Near the output of a servo, 20,000 a year, a wheel takes 0.67 N m at stall from a hardened pinion with 9 teeth of module 0.4, 25 degrees and +0.35 shift, 9.0 away, and passes it to the pinion below it on its own axis. That lower pinion, of 42CrMo4 at about 30 HRC, ends in a stub of 12 shortened teeth of module 0.5, 25 degrees and +0.3 shift, thinned by 0.01, 6.5 across and 1.55 high; from the stub's shoulder as zero, the driving teeth reach from -0.4 to 2.15, the output gear turns at -0.4, and a boss 8.8 across comes down over the axis to 1.8, and the centre bush in it, 6.0 across, to 1.7. The output's hub, 6.6 across, stands 11.0 from the axis, and the wheel can rise by 0.15.

The centres and the 9-tooth pinion give 36 teeth. Each takes 0.67 / 0.0072 = 93 N against a hardened mate, so this wheel is case-hardened too: 16MnCr5, turned, broached and hobbed.

The tips are 14.9 across, which passes the output's hub with 0.25 to spare.

The teeth want width, and the boss wants room. The rim is 1.9 high, and a dish in the top, 9.6 across and 0.5 deep, lets the boss in. Even when the wheel rises, 0.25 stays free between web and boss, and 0.15 between web and bush.

The web is 1.4 thick and sits on the pinion's shoulder. Its hole follows the stub's teeth, 0.03 tight on the tips and clear at the roots, so torque passes through teeth. The hole only has to grip the softer stub, so it needs no grinding after hardening.

CAD program (build123d, mm):

```python
"""Third wheel. Dished on top, for the boss of the centre bush."""

import math
from collections import namedtuple
from build123d import *

UP = (Align.CENTER, Align.CENTER, Align.MIN)
Gear = namedtuple("Gear", "module teeth shift tip backlash")
PRESSURE_ANGLE = 25
THIRD_WHEEL = Gear(0.4, 36, -0.35, 14.9, 0.015)
THIRD_PINION = Gear(0.5, 12, 0.3, 7.3, 0.01)
THIRD_STUB_D = 6.5
STUB_PRESS = 0.03
THIRD_WHEEL_H, THIRD_WEB, THIRD_DISH_D = 1.9, 1.4, 9.6


def tan(degrees):
    return math.tan(math.radians(degrees))


def polar(radius, radians):
    return radius * math.cos(radians), radius * math.sin(radians)


def teeth_sketch(gear, outside=None, thinner=0.0, root_clear=0.0):
    """Involute teeth with round roots, the first one on +x; outside shortens them."""
    pitch_r = gear.module * gear.teeth / 2
    base_r = pitch_r * math.cos(math.radians(PRESSURE_ANGLE))
    tip_r = (outside or gear.tip) / 2
    root_r = pitch_r + (gear.shift - 1.25) * gear.module
    foot_r = max(base_r, root_r + 0.3 * gear.module)
    thickness = gear.module * (math.pi / 2 + 2 * gear.shift * tan(PRESSURE_ANGLE)) - gear.backlash - thinner
    step = 2 * math.pi / gear.teeth

    def roll(radius):
        return math.sqrt((radius / base_r) ** 2 - 1)

    def flank(middle, side):
        """Five points of the involute, for two arcs."""
        rolls = [roll(foot_r) + (roll(tip_r) - roll(foot_r)) * k / 4 for k in range(5)]
        at_base = thickness / (2 * pitch_r) + roll(pitch_r) - math.atan(roll(pitch_r))
        return [polar(base_r * math.hypot(1, t), middle + side * (at_base - t + math.atan(t))) for t in rolls]

    rising, falling = flank(0, -1), flank(0, 1)
    way = [*rising, (tip_r, 0), *falling[::-1], polar(root_r + root_clear, step / 2), flank(step, -1)[0]]
    with BuildLine() as tooth:
        for k in range(0, len(way) - 1, 2):
            ThreePointArc(*way[k:k + 3])
    with BuildSketch() as sketch:
        make_face([edge.rotate(Axis.Z, 360 * k / gear.teeth) for k in range(gear.teeth) for edge in tooth.edges()])
    return sketch.sketch


def stub_hole_sketch(pinion, stub_d, press=STUB_PRESS):
    """The hole in a wheel for its pinion's stub: tight on tips and flanks, clear at the roots."""
    return teeth_sketch(pinion, stub_d - press, press / 2, 0.15 * pinion.module)


with BuildPart() as wheel:
    extrude(teeth_sketch(THIRD_WHEEL), THIRD_WHEEL_H)
    with Locations((0, 0, THIRD_WEB)):
        Cylinder(THIRD_DISH_D / 2, THIRD_WHEEL_H, align=UP, mode=Mode.SUBTRACT)
    extrude(stub_hole_sketch(THIRD_PINION, THIRD_STUB_D), THIRD_WHEEL_H, mode=Mode.SUBTRACT)

result = wheel.part
```
